An encoder board must be held at a set distance from a magnet that turns on a motor shaft. Heights run from the flat deck of the motor's end shield; the shaft's axis is the centre.
- Deck: 30.6 mm across, central hole 11 mm, three M2 threads on a 24 mm circle at 30, 150 and 270°.
- Board: 29.4 mm across, underside at 7 mm, held by the same M2x12 screws.
- Sensor chip under the board's centre: body 4.4 x 5 mm and 1 mm high, 6.4 mm over its leads, its 5 mm length in line with the 270° screw. It should sit on the axis.
- Magnet in a rotating holder 8 mm across, face at 5 mm. Nothing may touch it or cover the chip.
- A steel cup, 31.2 mm inside, comes down over the assembly to 1 mm above the deck.
- About 100 °C. Make 50,000 a year.

Height and centring decide the reading, at about 100 °C. Glass-filled PBT keeps its size there, and one moulding can hold every locating face.

A skirt 30 mm across stands on the deck and carries a top plate 1.1 mm thick, on which the board lies at 7 mm. The chip's face then sits 1 mm from the magnet. Three bosses support the plate where the screws clamp, with holes 2.4 mm wide at the deck.

A central tube, 10.9 mm outside, enters the deck's hole by 1 mm and centres the part. Its bore of at least 8.7 mm clears the rotating holder by 0.35 mm.

The chip looks through a window of 8.4 x 6.2 mm, which leaves 1 mm beyond the tips of its leads. Two noses hold the 5 mm length of its body with 0.15 mm of play at each end. Across the leads there is no such stop, so that direction relies on the board's screws.

CAD program (OpenSCAD, mm):

```openscad
// Encoder spacer. Stations (z) run along the shaft's axis: the deck is at z = -60,
// and heights above it run toward -z.

$fn = 96;
eps = 0.01;

m2_clearance_d = 2.2;
hub_hole_d = 11;
deck_z = -60;
magnet_face_z = -65;
sensor_gap = 1;
chip = [4.4, 5, 1];
board_z = magnet_face_z - sensor_gap - chip[2];
board_screw_circle = 24;
board_screw_angles = [30, 150, 270];
spacer_d = 30;
spacer_wall = 1.1;
spacer_pilot_l = 1;
spacer_band = 3;
spacer_boss_d = 4.4;
chip_window = [8.4, 6.2];
chip_window_r = 0.6;
chip_nose_w = 2.4;
chip_play = 0.3;

under = board_z + spacer_wall;
lean = 0.2;
pilot = hub_hole_d - 0.1;

module at_board_screws() {
    for (a = board_screw_angles)
        rotate([0, 0, a]) translate([board_screw_circle / 2, 0, 0]) children();
}

// A section, revolved, from [diameter, station] corners.
module revolved(corners) {
    rotate_extrude() polygon([for (c = corners) [c[0] / 2, c[1]]]);
}

module rounded_rectangle(size, r) {
    offset(r = r) square([size[0] - 2 * r, size[1] - 2 * r], center = true);
}

// It clears the sensor's solder joints by 0.6; two noses centre the chip by its body.
module sensor_window() {
    translate([0, 0, board_z - eps])
        linear_extrude(height = spacer_wall + 2 * eps)
            difference() {
                rounded_rectangle(chip_window, chip_window_r);
                for (side = [-1, 1])
                    translate([0, side * (chip[1] + chip_play + chip_nose_w) / 2])
                        rounded_rectangle([chip_nose_w, chip_nose_w], 0.4);
            }
}

module boss() {
    r = spacer_boss_d / 2 + lean;
    h = deck_z - under;
    translate([0, 0, under - eps])
        cylinder(h = h + eps, r1 = r, r2 = r - h * tan(1));
}

module screw_hole() {
    r = m2_clearance_d / 2 + 0.1;
    h = deck_z - board_z;
    translate([0, 0, board_z - eps])
        cylinder(h = h + 2 * eps, r1 = r - (h + eps) * tan(0.6), r2 = r + eps * tan(0.6));
}

// Skirt and top plate
module skirt() {
    revolved([
        [0, board_z],
        [spacer_d - lean, board_z],
        [spacer_d, deck_z - spacer_band],
        [spacer_d, deck_z],
        [spacer_d - 2 * spacer_wall, deck_z],
        [spacer_d - 2 * spacer_wall - lean, under],
        [0, under]
    ]);
}

// The tube that centres it in the end shield
module pilot_tube() {
    revolved([
        [pilot + lean, under],
        [pilot, deck_z - 0.5],
        [pilot, deck_z + spacer_pilot_l - 0.3],
        [pilot - 0.4, deck_z + spacer_pilot_l],
        [pilot - 2 * spacer_wall + lean, deck_z + spacer_pilot_l],
        [pilot - 2 * spacer_wall, under]
    ]);
}

union() {
    difference() {
        union() {
            skirt();
            at_board_screws() boss();
        }
        at_board_screws() screw_hole();
        sensor_window();
    }
    // The tube bridges the window's corners
    pilot_tube();
}
```
